Earthed M10 steel rods clamp the coils of a 10 kV transformer between two insulating boards, and each rod's axis passes about 24 mm from the windings, in hot oil. The bare thread needs an insulating cover, 1,600 a year. The boards are 316 apart, have 11 mm holes for the rods, and come up to 2 mm closer as the coils settle in the drying oven; the clamping force must stay on the coils. A thin barrier sheet between the coils ends 10 mm from the rod's axis.

A bare thread is a row of sharp earthed edges facing the high voltage. A smooth tube of resin-coated paper covers them; it is wound on a mandrel, stands the oven and soaks up oil like the rest of the insulation.

The bore is 10.5 mm, so it slides over an M10 rod without catching on the thread. With a wall of 2.25 mm the outside is 15 mm. That is wider than the boards' 11 mm holes, so the tube stands on the lower board and can't slip into it. It also stays 2.5 mm clear of the barrier's edge and leaves more than 16 mm of oil to the coils.

The length is 314 mm, 2 mm less than the room between the boards. If it filled that room, it would become a prop once the coils settle, and the rods would press the tube instead of the windings.

The model, in CadQuery:

```python
"""Rod sleeve."""

import cadquery as cq

PACKETS = [(90, 34), (80, 53), (70, 66), (60, 75), (45, 85)]  # strip width, and the stack's depth over it
WINDOW_H = 340
YOKE_H = PACKETS[0][0]
YOKE_PITCH = WINDOW_H + YOKE_H
BEAM_H = 70
BOARD_T = 22
COIL_H = YOKE_PITCH - BEAM_H - 2 * BOARD_T
COIL_SETTLE = 2  # formers, barriers and sleeves are short by this, so that the boards still press the coils after drying
ROD_SLEEVE = (10.5, 15, COIL_H - COIL_SETTLE)  # paper over a tie rod's thread


def ring(bore, outside, height):
    return cq.Workplane("XY").circle(outside / 2).circle(bore / 2).extrude(height)


result = ring(*ROD_SLEEVE)
```
